Two meshing gears sit outside the side plate of a dough sheeter, and their shafts need bearings beyond them. Design the piece that carries these bearings. We build 50,000 machines a year, with one in each.

Datum: the plate's outer face, midway between two M5 tie rods that pass through it at y = ±39. The shaft journals are 8 mm in diameter, at y = ±12.65, and reach at least 12.5 mm out. A shoulder on one shaft ends 10.2 mm out and must run against the bearing piece. The gears reach 8.5 mm out. Their tips sweep as far as y = −28.9 and y = +27.7. A 3.5 mm locking pin has to be fixed at y = 1.35.

Dough forces the journals apart with 230 N, and their spacing sets the sheet's thickness. The pin takes 39 N sideways. A cover closes the space 14.4 mm out. Its side wall stands at y = +44.9 and turns inward, with a 3.1 mm radius, from 4.6 mm above the line through the tie rods. A 6 mm post for the cover stands at y = −31.35, 10.5 mm below that line. The area is dry and greased.

Journal spacing is what counts, so both bearing holes lie in one flat web and are pierced in the same stroke. The dough's force then runs straight along the web. At its weakest section, through a journal hole, the stress is 230 / ((14 − 8.15) × 2) = 20 MPa.

I fold the bridge as a hat section from 2 mm S355 strip, 14 mm wide, in a progressive die, and plate it with zinc. The web's inner face stands 10.3 mm off the plate, 0.1 mm beyond the shaft's shoulder. The legs are 59 mm apart inside, which leaves 0.6 mm to the nearest gear tip at its furthest. The feet turn outward and go over the tie rods, whose nuts clamp them to the plate.

The journal holes are 8.15 mm, for 0.15 mm of running play. The tie-rod holes are 5.3 mm and the pin's hole 3.6 mm. The feet have 5 mm corners.

The model, in FreeCAD:

```python
"""Bridge. Spans the gears. Both rollers run in its top, so two holes of one stroke set the gap, and the dough's force stays out of its legs.

The origin is in the middle of the web's thickness, midway between the tie rods. z points away from the plate, whose outer face is at z = -11.3.
"""

import math

import FreeCAD as App
import Part
from FreeCAD import Vector

RUN = 0.15
ROD_D = 5
DIAL_Y = 5
CENTRES = 25.3
NIP_Y = DIAL_Y + CENTRES / 2
TIE_HALF = 39
BRIDGE_W = 14
BRIDGE_R = 5
JOURNAL_D = 8
INDEX_R = 14
PIN_D = 3.5
BRIDGE_T, BEND_R = 2, 2
FOOT, LEG, TOP = 11, 4.3, 55  # its legs clear the roller gear at the widest gap

BRIDGE_HOLES = [(DIAL_Y + INDEX_R - NIP_Y, PIN_D + 0.1)] + [
    hole for way in (-1, 1) for hole in ((way * TIE_HALF, ROD_D + 0.3), (way * CENTRES / 2, JOURNAL_D + RUN))]

outer_r = BEND_R + BRIDGE_T

# centres of the upper and the lower bend
upper_y, upper_z = TOP / 2, BRIDGE_T / 2 - outer_r
lower_y, lower_z = upper_y + outer_r + BEND_R, upper_z - LEG
end_y = lower_y + FOOT


def point(y, z):
    return Vector(-BRIDGE_W / 2, y, z)


def line(y1, z1, y2, z2):
    return Part.LineSegment(point(y1, z1), point(y2, z2)).toShape()


def bend(y, z, r):
    """Quarter circle about (y, z), up and outwards, or down and inwards if r is negative."""
    m = r * math.sqrt(0.5)
    return Part.Arc(point(y, z + r), point(y + m, z + m), point(y + r, z)).toShape()


profile = Part.Wire([
    line(0, BRIDGE_T / 2, upper_y, BRIDGE_T / 2),
    bend(upper_y, upper_z, outer_r),
    line(upper_y + outer_r, upper_z, upper_y + outer_r, lower_z),
    bend(lower_y, lower_z, -BEND_R),
    line(lower_y, lower_z - BEND_R, end_y, lower_z - BEND_R),
    line(end_y, lower_z - BEND_R, end_y, lower_z - outer_r),
    line(end_y, lower_z - outer_r, lower_y, lower_z - outer_r),
    bend(lower_y, lower_z, -outer_r),
    line(lower_y - outer_r, lower_z, lower_y - outer_r, upper_z),
    bend(upper_y, upper_z, BEND_R),
    line(upper_y, -BRIDGE_T / 2, 0, -BRIDGE_T / 2),
    line(0, -BRIDGE_T / 2, 0, BRIDGE_T / 2),
])

half = Part.Face(profile).extrude(Vector(BRIDGE_W, 0, 0))
bridge = half.fuse(half.mirror(Vector(0, 0, 0), Vector(0, 1, 0))).removeSplitter()

# upright edges at the ends of the feet
corners = [e for e in bridge.Edges
           if abs(e.CenterOfMass.y) > end_y - 0.01 and abs(e.CenterOfMass.x) > BRIDGE_W / 2 - 0.01]
bridge = bridge.makeFillet(BRIDGE_R, corners)

for y, d in BRIDGE_HOLES:
    bridge = bridge.cut(Part.makeCylinder(d / 2, 40, Vector(0, y, -20)))

result = bridge
Part.show(result)
```
